Eight sealed drives on an underwater vehicle each need an outer shaft bearing that runs in the water: 40 a year.

The shaft is ground stainless steel, 8 mm. The seat is a 16 mm bore in anodised aluminium. Take the nominal outer face of the shaft seals as zero, outward positive: the widest seals reach 0.3 mm, and a retaining ring's groove begins at 5.7 mm. The ring must always snap home. A ball bearing centred at -15.5 mm carries all thrust and the inner end of the shaft.

Seven drives turn at 1,400 rpm in both directions, with about 11 N radial load here when a blade tip drags. The eighth turns slowly, but puts 105 N on this bearing when it runs against its stop. Fresh, chlorinated and sea water, no grease.

Water is the only lubricant, so I choose acetal: it runs on steel without grease, does not rust and swells little. Chlorine does attack it slowly, so the drives are rinsed with fresh water after use in chlorinated water, and a sleeve whose bore has turned chalky or cracked is replaced. It is turned from rod, with seat and bore cut in one chucking so that they run true to each other.

The length is 5.4 mm, from 0.3 to 5.7, so the ring's groove stays clear even with the widest seals.

The outside is 16.06 mm, a light press in the 16 mm bore. The bore is cut to 8.15 mm, because pressing and water both close it; I expect about 0.07 mm of running play to remain. All four edges have 0.3 mm chamfers, which lead the sleeve into its seat and the shaft into the sleeve.

Between the chamfers 4.8 mm carries. At the stop that gives 105 / (8 × 4.8) = 2.7 MPa, and in running 0.3 MPa at 0.6 m/s, both modest for acetal.

CAD program (CadQuery, mm):

```python
"""Sleeve bearing. The seals' nominal outer face, the brief's zero, lies at Z = 35 here; +Z points outward."""

import cadquery as cq

SEAL_D = 16
SEAL_W = 5
SEAL_Z = 25
SEAL_ROOM = 0.3  # wide seals still let the sleeve bearing clear the circlip's groove
BUSH_Z, BUSH_TOP = SEAL_Z + 2 * SEAL_W + SEAL_ROOM, 40.7
BUSH_PRESS, BUSH_PLAY = 0.06, 0.15  # pressing and water each close the bore; about 0.07 is left
SHAFT_D = 8

bush = (
    cq.Workplane("XY", origin=(0, 0, BUSH_Z))
    .circle((SEAL_D + BUSH_PRESS) / 2)
    .circle((SHAFT_D + BUSH_PLAY) / 2)
    .extrude(BUSH_TOP - BUSH_Z)
    .faces("|Z")
    .edges()
    .chamfer(0.3)
)

result = bush
```
